At each end of a pool robot a small roller in a fork keeps the body off the floor. The fork can be turned 15° each way about an upright axis over the roller's middle.

Requirements:
- Fixed stainless pin, 4 mm, its axis 18 mm above the pool floor.
- Fork cheeks 16.7 mm apart; the bridge over the roller is 19 mm above the pin's axis.
- 100 N at worst, if the robot comes down full of water on one end. In use a few newtons at about 110 rpm.
- Must roll easily on tiles, liner and concrete, and turn with its fork without much scrubbing.
- Under water with sand, no grease.
- 200,000 pieces a year.

The axis height fixes the diameter at 36 mm, which leaves 1 mm under the bridge. At 16 mm wide it has 0.35 mm to each cheek.

It is moulded in acetal, which runs on a steel pin with water as its only lubricant. The bore is 4.3 mm, so there is play for fine grit to wash out. With 100 N the pressure in it is 100 / (4 × 16) = 1.6 MPa, which is low.

The tread is crowned: its edges lie 1.2 mm lower than its middle, and are rounded. It then touches a hard floor near the middle, right under the fork's axis, and turns with little scrubbing.

Inside, a web of 2.4 mm joins a rim of 1.9 to 3.3 mm to a thin hub. A solid roller would cool slowly and sink out of round. Both sides are alike, so it can't be fitted the wrong way.

The model, in FreeCAD:

```python
"""Roller, drawn lying on its side: the pin's axis is z, and the middle of the roller is the origin."""

import math
import FreeCAD as App
import Part
from FreeCAD import Vector

ROLLER_D = 36
ROLLER_WIDTH = 16
ROLLER_PIN_D = 4


def make_roller():
    half, r, bore = ROLLER_WIDTH / 2, ROLLER_D / 2, ROLLER_PIN_D / 2 + 0.15

    # The crowned tread passes through (r - 1.2, -half), (r, 0) and (r - 1.2, half)
    crown = (half**2 + 1.2**2) / (2 * 1.2)
    crown_x = r - crown

    # Its corners are rounded, tangent to the tread and to the flat sides
    fillet = 1
    fillet_z = half - fillet
    fillet_x = crown_x + math.sqrt((crown - fillet)**2 - fillet_z**2)
    start = math.atan2(fillet_z, fillet_x - crown_x)
    middle = (start + math.pi / 2) / 2
    tread_x = crown_x + crown * math.cos(start)
    tread_z = crown * math.sin(start)
    middle_x = fillet_x + fillet * math.cos(middle)
    middle_z = fillet_z + fillet * math.sin(middle)

    tread = Part.Arc(Vector(tread_x, 0, -tread_z), Vector(r, 0, 0), Vector(tread_x, 0, tread_z)).toShape()
    top = Part.Arc(Vector(tread_x, 0, tread_z), Vector(middle_x, 0, middle_z), Vector(fillet_x, 0, half)).toShape()
    bottom = Part.Arc(Vector(fillet_x, 0, -half), Vector(middle_x, 0, -middle_z), Vector(tread_x, 0, -tread_z)).toShape()
    points = [(fillet_x, half), (r - 3.1, half), (r - 3.3, 1.2), (bore + 2.3, 1.2), (bore + 2.1, half), (bore, half),
              (bore, -half), (bore + 2.1, -half), (bore + 2.3, -1.2), (r - 3.3, -1.2), (r - 3.1, -half), (fillet_x, -half)]
    outline = Part.makePolygon([Vector(x, 0, z) for x, z in points])

    section = Part.Face(Part.Wire([tread, top] + outline.Edges + [bottom]))
    return section.revolve(Vector(0, 0, 0), Vector(0, 0, 1), 360)


result = make_roller()
Part.show(result)
```
